Please draw the tie that keeps the nose of a construction-kit tank from swaying. It joins two cross beams that lie under it, 16 mm apart.

Datum is the axis of an upright post, a 4.7 mm cross axle that passes through the piece. Pins go down into the rear cross beam at x 0, y ±8. At x 16, y 0 hangs another 4.7 axle, whose 5.8 mm head sits in the top face. Pin holes are 4.9 with counterbores 6.2 by 0.8.

The layer is 8 mm high, with neighbours flat above and below. Round posts of 3.7 mm radius stand at x 16, y ±8, and a turntable starts at x 20. The hanging axle carries a gear's bearing and pushes up to 20 N sideways at x 16. Built by hand, used indoors; 50,000 a year, one a tank.

Three points across and one ahead make a T: a bar with holes at y -8, 0 and 8, and a stem with holes at x 8 and 16. Two straight beams can't do it in one layer, because they would cross at the post. The hole at x 8 stays free, for other models.

Both legs are 7.4 mm wide with round ends and 7.8 thick. The stem passes between the two posts with 0.6 mm each side and ends at x 19.7, 0.3 short of the turntable.

The 20 N push bends the stem most between the post's hole and the next: 20 × 12 = 240 N mm on about 56 mm³, or 4 MPa. ABS carries that easily, and injection moulding gives holes that grip. The piece parts at mid-thickness, and its faces are sunk 0.6 mm between the holes, so the thick webs don't draw in.

CAD program (build123d, mm):

```python
"""T beam. Three holes along y, and a stem of two more along x."""

import math
from functools import cache
from build123d import *

GRID, THICK, WIDE = 8, 7.8, 7.4  # hole pitch; a beam along and across its holes
HOLE = 4.9
COUNTERBORE = 6.2
COUNTERBORE_DEEP = 0.8
RIM = 0.6
RECESS = 0.6
DRAFT = 0.6
LEAN = math.tan(math.radians(DRAFT))
X = Vector(1, 0, 0)
Z = Vector(0, 0, 1)


def outline(points, plane=Plane.XY, radius=0, grow=0):
    with BuildSketch(plane) as sketch:
        clockwise = sum(a[0] * b[1] - a[1] * b[0] for a, b in zip(points, [*points[1:], points[0]])) < 0
        Polygon(*(points[::-1] if clockwise else points), align=None)
        if grow:
            offset(amount=grow, kind=Kind.INTERSECTION)
        if radius:
            fillet(sketch.vertices(), radius)
    return sketch.sketch


def oblong(x, y, plane=Plane.XY, radius=0, grow=0):
    return outline([(x[0], y[0]), (x[1], y[0]), (x[1], y[1]), (x[0], y[1])], plane, radius, grow)


def turned(*points):
    """A solid of revolution about z through (radius, z)."""
    with BuildPart() as part:
        revolve(outline(points, Plane.XZ), Axis.Z)
    return part.part


def post(radius, root, tip, draft=DRAFT):
    """A drafted round post or core pin along z, of that radius at its tip."""
    return turned((0, root), (radius + math.tan(math.radians(draft)) * abs(tip - root), root), (radius, tip), (0, tip))


def place_at(shape, places, mode=Mode.ADD):
    with Locations(*places):
        add(shape, mode=mode)


@cache
def pin_hole(beyond=0.1):
    """The system's hole: a waist that grips the pin, drafted to a counterbore in each face."""
    seat, face = THICK / 2 - COUNTERBORE_DEEP, THICK / 2 + beyond
    half = [(HOLE / 2 + 0.03, seat), (COUNTERBORE / 2, seat), (COUNTERBORE / 2 + 2 * LEAN * (face - seat), face), (0, face)]
    return turned((HOLE / 2, 0), *half, *[(r, -z) for r, z in half[::-1]])


def row(count):
    return [(k * GRID, 0) for k in range(count)]


def beam_outline(*legs):
    with BuildSketch() as sketch:
        for start, end in legs:
            middle = (Vector(start) + Vector(end)) / 2
            SlotCenterPoint(middle, end, WIDE)
    return sketch.sketch


@cache
def web_recess():
    """What is sunk in a beam's face between two holes: all but the rims and the holes' rings, and two deeper pockets."""
    with BuildPart() as part:
        mouth, floor, half = THICK / 2 + 0.1, THICK / 2 - RECESS, (GRID - WIDE / 2) / 2
        extrude(oblong((-half, half), (RIM - WIDE / 2, WIDE / 2 - RIM), Plane((0, 0, mouth), X, -Z)), mouth - floor, taper=2)
        place_at(post(COUNTERBORE / 2 + RIM, floor, mouth, 2), [(way * GRID / 2, 0) for way in (-1, 1)], Mode.SUBTRACT)
        place_at(post(0.62, THICK / 2, THICK / 2 - 2), [(0, way * 2.1) for way in (-1, 1)])
    return part.part


def core_outs(holes):
    """Both faces are sunk between neighbouring holes."""
    holes = [Vector(hole) for hole in holes]
    place_at(web_recess(), [Plane((a + b) / 2, b - a, face * Z) for a, b in zip(holes, holes[1:]) for face in (-1, 1)], Mode.SUBTRACT)


bar, stem = [(0, k * GRID) for k in (-1, 0, 1)], row(3)
with BuildPart() as part:
    for leg in (bar, stem):
        extrude(beam_outline((leg[0], leg[-1])), THICK / 2, both=True, taper=DRAFT)
    place_at(pin_hole(), bar + stem[1:], Mode.SUBTRACT)
    for leg in (bar, stem):
        core_outs(leg)

result = part.part
```
